- Forms the four push keys on top of a mower and keeps rain and hose jets from the circuit board below.
- Datum: the board's upper face, which carries this part.
- Four switches in a row, at ±13 and ±39 mm; their buttons end about 5 mm up.
- The flat underside of the hood lies at 8.4 mm, with a Ø15.8 hole over each switch. The panel round the keys ends at 12 mm.
- The board is screwed up to the hood on posts, which leave 22.8 mm of width between them.
- Keys should be easy to find with a finger.
- Sun, frost, sun cream and wet hands.
- 50,000 a year.

Keys and seal can be one piece if the material is soft, so the mat is pressed in silicone, which stays flexible in frost and sun.

A wall 1.8 mm thick stands on the board and encloses all four switches in an outline of 22 × 99 mm, just inside the posts. On top runs a bead 1 mm high. Free, wall and bead measure 9.4 mm; the board's screws press them into 8.4 mm, which seals the whole row with a single line instead of four.

The roof is 1 mm thick, so it yields under a finger. Each key is Ø15, with 0.4 mm round it in the hole, and ends at 13.6 mm while the mat is free. A Ø5 stem under it stops at 6.1 mm. But the squeeze lowers both. The bead is nearly as wide as the wall and only 1 mm high, so the wall, 8.4 mm high, takes about 0.85 mm of the 1 mm.

Fitted, the stems therefore end at about 5.25 mm, 0.25 mm above the buttons, and the keys at about 12.75 mm, 0.75 mm above the panel. With both 0.9 mm lower, at 5.2 and 12.7 mm free, the mat would fail: the stems would reach down to 4.35 mm, 0.65 mm too low, so they would land on the buttons and could hold the switches pressed. Only the buttons would then prop the keys, which measure 7.5 mm from stem end to top, at 12.5 mm at most; without them the keys would end at about 11.85 mm, 0.15 mm below the panel, where a finger hardly finds them. The gap over the switches is still to be tested.

The model, in CadQuery:

```python
"""Key mat. Stands on the keypad board, which presses its bead, drawn free, against the hood; each key has a stem over its switch."""

import cadquery as cq

PANEL_Z = 299.4
KEY_Y, KEY_D = (-39, -13, 13, 39), 15
BOARD_T = 1.6
KEYPAD_Z = 286.8


def slab(x0, x1, half, z0, z1, r, draft):
    """A block with round corners, of the given size at z0, narrowing toward z1."""
    outline = cq.Sketch().rect(x1 - x0, 2 * half).vertices().fillet(r)
    return (
        cq.Workplane("XY", origin=((x0 + x1) / 2, 0, z0))
        .placeSketch(outline)
        .extrude(z1 - z0, taper=draft)
    )


top = PANEL_Z - 2.6 - KEYPAD_Z - BOARD_T
bead = slab(-10.7, 10.7, 49.2, top, top + 1, 3.7, 10).cut(
    slab(-9.1, 9.1, 47.6, top, top + 1, 2.1, -10)
)
mat = (
    slab(-11, 11, 49.5, 0, top, 4, 1)
    .cut(slab(-9.2, 9.2, 47.7, 0, top - 1, 2.4, 1))
    .union(bead)
)

# stems and keys are drawn high: the squeeze lowers them by about 0.85
key = (
    cq.Workplane("XZ")
    .polyline([
        (0, 6.1),
        (2.5, 6.1),
        (2.7, top - 0.5),
        (KEY_D / 2, top - 0.5),
        (KEY_D / 2 - 0.1, top + 5.2),
        (0, top + 5.2),
    ])
    .close()
    .revolve(360, (0, 0), (0, 1))
    .edges(">Z")
    .fillet(1)
)
for y in KEY_Y:
    mat = mat.union(key.translate((0, y, 0)))

result = mat
```
